- Takes torque from a gearbox shaft to a robot's wheel, while two bearings carry the wheel's weight.
- Datum: the shaft's axis; z = 0 on the drive bracket's face, z toward the wheel.
- Shaft: 10 mm, ends at z = 22.5, with an M4 end thread and a 12 mm washer. A shim sets the hub's inner end at z = -5.5. A 3 × 3 × 16 mm round-ended key, z = 1 to 17, stands 1.2 mm proud.
- Bearings: 17 mm bore, at z = -3 to 4 and 11.5 to 18.5; inner rings pressed on and kept from sliding off.
- Wheel: seats at z = 29, 32 mm bore, eight M4 bolts on a 48 mm circle, 22.5° from the key.
- Bearing housing: ends at z = 20 and goes on before the hub is mounted. Its four M4 screws, heads 7 mm, lie on a 44 mm circle, 45° from the key, and must be fitted afterwards.
- Loads: 3 N m, often reversed; 450 N across at z = 48.
- 400 a year.

The journal is squeezed between a 17 mm bearing bore and a 10 mm shaft, with a keyway in what is left. The stresses are low, but each reversal knocks the key against its flanks, so I choose 7075, which is harder than 6061. At the outer bearing the worst load bends it with 450 × 33 = 14.9 N m, or about 36 MPa. The key presses with 600 N on 1.2 × 13 mm, or 38 MPa.

Journal, groove and shaft bore are turned in one chucking, so bearings and shaft agree. The keyway is broached right through. A 21 mm collar stops the outer bearing, and a circlip in a 16.2 mm groove keeps the inner one on.

The flange is 58 mm across and 8 mm thick, all of it thread for the wheel's bolts. Four 8 mm holes between those bolts let the housing's screws and their key through. A 31.97 mm spigot centres the wheel.

Inside it, a 16 mm well ends at z = 23, half a millimetre past the shaft, so the washer clamps the hub and not the shaft's end.

CAD program (FreeCAD, mm):

```python
"""Drive hub."""

import math
import FreeCAD as App
import Part
from FreeCAD import Vector

TRACK = 360
JOURNAL_GRIP = 0.006
RECESS_FLOOR = 19
PLATE_BORE = 32
BOLT_CIRCLE = 48
BOLTS = 8
BRACKET_Y = 132
SHAFT_D = 10
SHAFT_END = 22.5
KEY_W = 3
KEY_HUB_DEPTH = 1.4
HUB_BEARING = (17, 30, 7, 21.2)  # 6903
HOUSING_SPIGOT = 3
HOUSING_END = 20
HOUSING_LIP_T = 1.5
HOUSING_CIRCLE = 44
HUB_SHOULDER = HOUSING_END - HOUSING_LIP_T
HUB_START, HUB_COLLAR, HUB_FLANGE, HUB_FLANGE_T, HUB_SPIGOT_H, HUB_WELL, HUB_ACCESS = -5.5, 21, 58, 8, 4, 16, 8
HUB_FACE = TRACK / 2 - RECESS_FLOOR - BRACKET_Y
HUB_WELL_FLOOR = SHAFT_END + 0.5
CLIP_GROOVE = 16.2
CLIP_SLOT = 1.1
SLIP = 0.03  # comes off a spigot that centres


def polar(r, degrees):
    return r * math.cos(math.radians(degrees)), r * math.sin(math.radians(degrees))


def circle_of(diameter, count, start=0):
    return [polar(diameter / 2, start + 360 * k / count) for k in range(count)]


def chamfered(points):
    """An outline in which a corner (r, z, c) is broken by c."""
    out = []
    for k, p in enumerate(points):
        if not any(p[2:]):
            out.append(p[:2])
            continue
        for q in (points[k - 1], points[(k + 1) % len(points)]):
            share = p[2] / math.dist(p[:2], q[:2])
            out.append((p[0] + (q[0] - p[0]) * share, p[1] + (q[1] - p[1]) * share))
    return out


def half_section(*points):
    """The sketch of a round piece, as radius and height."""
    outline = [Vector(r, 0, z) for r, z in chamfered(points)]
    return Part.Face(Part.makePolygon(outline + outline[:1]))


journal, spigot, back = (HUB_BEARING[0] + JOURNAL_GRIP) / 2, (PLATE_BORE - SLIP) / 2, HUB_FACE - HUB_FLANGE_T
groove, end = -HOUSING_SPIGOT - CLIP_SLOT, HUB_FACE + HUB_SPIGOT_H
hub = half_section((SHAFT_D / 2, HUB_START, 0.3), (journal, HUB_START, 0.5), (journal, groove), (CLIP_GROOVE / 2, groove), (CLIP_GROOVE / 2, -HOUSING_SPIGOT),
                   (journal, -HOUSING_SPIGOT), (journal, HUB_SHOULDER), (HUB_COLLAR / 2, HUB_SHOULDER), (HUB_COLLAR / 2, back), (HUB_FLANGE / 2, back, 0.5),
                   (HUB_FLANGE / 2, HUB_FACE, 0.5), (spigot, HUB_FACE), (spigot, end, 0.5), (HUB_WELL / 2, end, 0.5), (HUB_WELL / 2, HUB_WELL_FLOOR),
                   (SHAFT_D / 2, HUB_WELL_FLOOR)).revolve(Vector(0, 0, 0), Vector(0, 0, 1), 360)
hub = hub.cut(Part.makeBox(SHAFT_D / 2 + KEY_HUB_DEPTH, KEY_W, HUB_WELL_FLOOR - HUB_START,
                           Vector(0, -KEY_W / 2, HUB_START)))  # keyway to DIN 6885
holes = [Part.makeCylinder(4 / 2, HUB_FLANGE_T + 2, Vector(x, y, back - 1))
         for x, y in circle_of(BOLT_CIRCLE, BOLTS, 180 / BOLTS)]
holes += [Part.makeCylinder(HUB_ACCESS / 2, HUB_FLANGE_T + 2, Vector(x, y, back - 1))
          for x, y in circle_of(HOUSING_CIRCLE, 4, 45)]  # the housing's screws go in through these
hub = hub.cut(holes)

result = hub
Part.show(result)
```
